- Closes the top of a sensor tower on an outdoor sweeper and carries a spinning lidar above everything around it.
- Datum: the tower's axis, and the underside of a round metal plate, 204 mm across and 3 mm thick, which this part covers.
- Two 70 × 25 mm tubes, their edges rounded to 6 mm, lie flat on that plate and leave at 135° to each side of straight ahead.
- Three M6 screws, on a 76 mm radius at 60°, 180° and 300°, clamp part and plate to posts below. Their brass sleeves are 8 mm across and 3 mm long, under a flange 11 mm across and 1 mm thick.
- Lidar: 0.48 kg, 88 mm base, four M4 threads on a 56 mm circle, screwed from below; its cable leaves in the middle.
- Sun, rain and the shaking of rough paving.
- 200 a year, white.

The tubes reach 28 mm above the datum, so the lidar's seat has to lie higher. A cap 43 mm tall and 212 mm across clears them with a 3 mm wall, 2.4 mm round the three screws. ASA keeps its colour in the sun and needs no paint. Wells, notches and seat in one piece justify a small mould even at 200 a year.

The M6 screws sit in three wells whose floors rest on the metal plate. The clamping force thus passes through the brass sleeves, whose flanges hold the 3 mm floors down, and the crown stays unloaded. The wells have no drain. Left open, each would hold about 3 ml of rain, which could freeze there or creep past the screw into the tower. Each well therefore gets a soft silicone plug, 13 mm across and 8 mm long, pressed in just below its rounded mouth once the screws are tight. The well is 12 to 12.4 mm across there, so the plug is squeezed by at least 0.6 mm, and it ends 13 mm above the screw's head. The little rain that stays in the mouth can freeze without harm, since the mouth widens upward. The model doesn't have these plugs yet.

The middle is flat to 62 mm radius for the lidar, with a 24 mm cable hole. Outside it the crown falls 7 mm to shed water.

The rim has 3° of draft. At that angle the mould can also shut off the two tube notches without slides. The gate can lie under the rim toward the tail, away from the lidar's seat.

The part in CadQuery (millimetres):

```python
"""Tower cap. The tower's axis is z, and x points straight ahead; heights count from the ground, so the brief's datum lies at CAP_Z. The wings are the two tubes."""

import math
import cadquery as cq

WALL = 3
TOWER_X = 165
TOWER_TOP = 1361
GLOW_H = 10
CAP_Z, CAP_TOP, CAP_D = TOWER_TOP + GLOW_H, 1414, 212
CAP_CROWN, CAP_DRAFT = 7, 3  # in the notches over the wings, the mould shuts at the rim's draft
TIES = [(TOWER_X + 76 * math.cos(math.radians(a)), 76 * math.sin(math.radians(a))) for a in (60, 180, 300)]
WING_SWEEP = 135
WING_W = 70
WING_H = 25
WING_Z = CAP_Z + 15.5
SHEET = 3
SIDES = {1: "left", -1: "right"}


def circle_of(d, count, start=0):
    angles = [math.radians(start + 360 * k / count) for k in range(count)]
    return [(d / 2 * math.cos(a), d / 2 * math.sin(a)) for a in angles]


def turned(corners):
    """A half section of corners (r, z), revolved about z."""
    return cq.Workplane("XZ").polyline(corners).close().revolve(360, (0, 0), (0, 1))


CAP_TIES, LIDAR_SCREWS = [(x - TOWER_X, y) for x, y in TIES], circle_of(56, 4, 45)


def cap_body(wall=0):
    """The cap with the three wells of its screws; their silicone plugs are not modelled."""
    r, top, floor = CAP_D / 2 - wall, CAP_TOP - wall, CAP_Z + 2 * SHEET - wall
    shoulder = (r - (top - CAP_CROWN - CAP_Z) * math.tan(math.radians(CAP_DRAFT)), top - CAP_CROWN)
    well = turned([(0, floor), (5.6 + 0.8 * wall, floor), (6.4 + 0.8 * wall, CAP_TOP + 1), (0, CAP_TOP + 1)])
    body = turned([(0, CAP_Z), (r, CAP_Z), shoulder, (62, top), (0, top)])
    body = body.edges("%CIRCLE").edges(">>Z[-2]").fillet(7 - wall)
    for x, y in CAP_TIES:
        body = body.cut(well.translate((x, y, 0)))
    # the wells' mouths in the sloping crown are the only edges that are neither circles nor lines
    return body.edges("not (%CIRCLE or %LINE)").fillet(1.5 * WALL - wall)


def cap_openings():
    """The notches over the wings, and the holes for the lidar's cable and the screws."""
    w, top = WING_W / 2 + 0.3, WING_Z + WING_H / 2 + 0.3
    notch = (
        cq.Workplane("YZ")
        .workplane(offset=85)
        .polyline([(-w - 1, CAP_Z - 1), (w + 1, CAP_Z - 1), (w, top), (-w, top)])
        .close()
        .extrude(40)
        .edges("|X and >Z")
        .fillet(6)
    )
    depth = CAP_TOP - CAP_Z + 2
    openings = cq.Workplane("XY", origin=(0, 0, CAP_Z - 1)).circle(24 / 2).extrude(depth)
    for d, spots in ((8, CAP_TIES), (4.5, LIDAR_SCREWS)):
        holes = cq.Workplane("XY", origin=(0, 0, CAP_Z - 1)).pushPoints(spots).circle(d / 2).extrude(depth)
        openings = openings.union(holes)
    for s in SIDES:
        openings = openings.union(notch.rotate((0, 0, 0), (0, 0, 1), s * WING_SWEEP))
    return openings


outside, inside, openings = cap_body(), cap_body(WALL), cap_openings()

result = outside.cut(inside).cut(openings)
```
